Cables pass through the middle of a robot's forearm joint, beside gears that run in grease. Your part separates the two. It turns with the forearm, ±180° at up to 317°/s.

Take z = 0 at the floor of the recess in the front of the aluminium adapter that carries it, positive toward the hand:
- Adapter: a 40 mm H7 bore from 0 back to −10. The part is fitted from the front.
- Shaft seal, 40 × 52 × 7, fixed in the housing from −149 to −156. It runs on your part; the housing's rear face is at −157.
- Between them a gear with a 43 mm bore spins around it at up to 2,650 rpm.
- The cable's plug, 29 mm across, must pass through. Bought edge grommets for a 35 mm bore go in both ends.

In front of that floor there is 20 mm of free length. 400 a year.

The seal and the grommets set both diameters, 40 outside and 35 inside. The 2.5 mm wall must hold a press fit and a wear surface, so this is a steel tube, turned from C45.

The front 10 mm is 0.06 mm over the adapter's bore and is pressed in. A 44 mm collar, 4 mm thick, stops it at the right depth and keeps the cables from pushing it back. Behind the press seat the outside drops to 39.96 mm, so the long body slides through the adapter freely and only the last stretch needs force. The spinning gear keeps 1.5 mm of air all round.

Under the seal's lip the surface is hardened and ground, from 1 mm behind the seal, where the rear taper begins, to 3 mm in front of it; soft steel would soon wear a groove there. The rear end tapers over 3 mm, so that it opens the lip without cutting it. It ends at −160, just outside the housing, where the rear grommet can be fitted. The bore's edges are chamfered.

The model, in FreeCAD:

```python
"""Cable sleeve. The brief's z = 0 lies at z = 222 here; both count positive toward the hand."""

import FreeCAD as App
import Part
from FreeCAD import Vector

Z = Vector(0, 0, 1)
ORIGIN = Vector(0, 0, 0)
FIT = 0.04

J4_GEAR_FACE = 30
DRUM_BACK = 65
J4_SEAT = 180
SLEEVE_D = 40
SLEEVE_BORE = 35
SLEEVE_PRESS = 0.06
J4_OUT = J4_SEAT + J4_GEAR_FACE
ADAPTER_FLOOR = J4_OUT + 12
SLEEVE_END = DRUM_BACK - 3

# Half section of (radius, height), with its chamfers drawn in
CABLE_SLEEVE = [
    (SLEEVE_BORE / 2, SLEEVE_END + 0.5),
    (SLEEVE_BORE / 2 + 0.5, SLEEVE_END),
    (SLEEVE_D / 2 - 1.2, SLEEVE_END),
    ((SLEEVE_D - FIT) / 2, SLEEVE_END + 3),
    ((SLEEVE_D - FIT) / 2, J4_OUT + 1),
    ((SLEEVE_D + SLEEVE_PRESS) / 2, J4_OUT + 2),
    ((SLEEVE_D + SLEEVE_PRESS) / 2, ADAPTER_FLOOR),
    (SLEEVE_D / 2 + 2, ADAPTER_FLOOR),
    (SLEEVE_D / 2 + 2, ADAPTER_FLOOR + 4 - 0.5),
    (SLEEVE_D / 2 + 2 - 0.5, ADAPTER_FLOOR + 4),
    (SLEEVE_BORE / 2 + 1.5, ADAPTER_FLOOR + 4),
    (SLEEVE_BORE / 2, ADAPTER_FLOOR + 4 - 1.5),
]

points = [Vector(r, 0, z) for r, z in CABLE_SLEEVE]
profile = Part.Face(Part.makePolygon(points + points[:1]))
sleeve = profile.revolve(ORIGIN, Z, 360)

result = sleeve
Part.show(result)
```
